Between the main poles of a reversing DC motor, this pole gives the small field that lets the current turn over without sparking. It stands between a solid iron yoke bored to 187 mm and an armature of 120 mm diameter, and wears a coil of 30 turns at 26 A whose opening is 12.8 × 200.8 mm and which must rest 66 mm from the axis; the armature opposes it with 605 ampere-turns. Two M6 screws enter radially through the yoke, 64 mm either side of the middle, and reach in to 80.2 mm from the axis. The yearly need is 1,600.

The field here must follow the armature current, but its flux returns through a solid yoke that slows it anyway. Sheets would gain little, so the pole is solid S235.

The coil's 780 ampere-turns exceed the armature's by 175. Over a 3 mm gap that leaves 4π×10⁻⁷ × 175 / 0.003 = 0.07 T for commutation. The face therefore lies flat at 63 mm from the axis.

The pole is sawn from flat bar as wide as its shoe, 15.9 mm, so the shoe's sides need no cutting. The body is milled down to 12 mm to enter the coil. This leaves a 1.9 mm ledge along each side, 3 mm thick, that carries the coil at 66 mm. The back is milled to the yoke's 93.5 mm radius for full contact. The M6 threads are 16 mm deep and the screws use 13.3 mm of them.

The part in CadQuery (millimetres):

```python
"""Interpole."""

import cadquery as cq

PITCH = {3: 0.5, 4: 0.7, 5: 0.8, 6: 1, 8: 1.25, 10: 1.5, 12: 1.5, 20: 1.5, 24: 1.5}
YOKE_R = 110
YOKE_IN = 93.5
FIN_PITCH = 16
CORE_R = 60
POLE_SCREWS = (-4 * FIN_PITCH, 4 * FIN_PITCH)
INTER_FACE, INTER_L, INTER_HALF, INTER_SHOE, INTER_SHELF = CORE_R + 3, 200, 6, 7.94, 66


def tapped(x, size, depth):
    """A tapped hole running from x towards the axis; a thread is plain at its major diameter."""
    d = round(size - PITCH[size], 1)
    drilled = depth + 3 * PITCH[size]
    return (
        cq.Workplane("XY")
        .polyline([
            (x, 0),
            (x, size / 2),
            (x - depth, size / 2),
            (x - depth, d / 2),
            (x - drilled, d / 2),
            (x - drilled - 0.3 * d, 0),
        ])
        .close()
        .revolve(360, (0, 0), (1, 0))
    )


pole = (
    cq.Workplane("XY", origin=(INTER_SHELF, 0, 0))
    .box(YOKE_R - INTER_SHELF, 2 * INTER_HALF, INTER_L, centered=(False, True, True))
)
shoe = (
    cq.Workplane("XY", origin=(INTER_FACE, 0, 0))
    .box(INTER_SHELF - INTER_FACE, 2 * INTER_SHOE, INTER_L, centered=(False, True, True))
)
pole = pole.union(shoe).intersect(cq.Workplane("XY").circle(YOKE_IN).extrude(INTER_L, both=True))

screw_hole = tapped(YOKE_IN, 6, 16)
for z in POLE_SCREWS:
    pole = pole.cut(screw_hole.translate((0, 0, z)))

result = pole
```
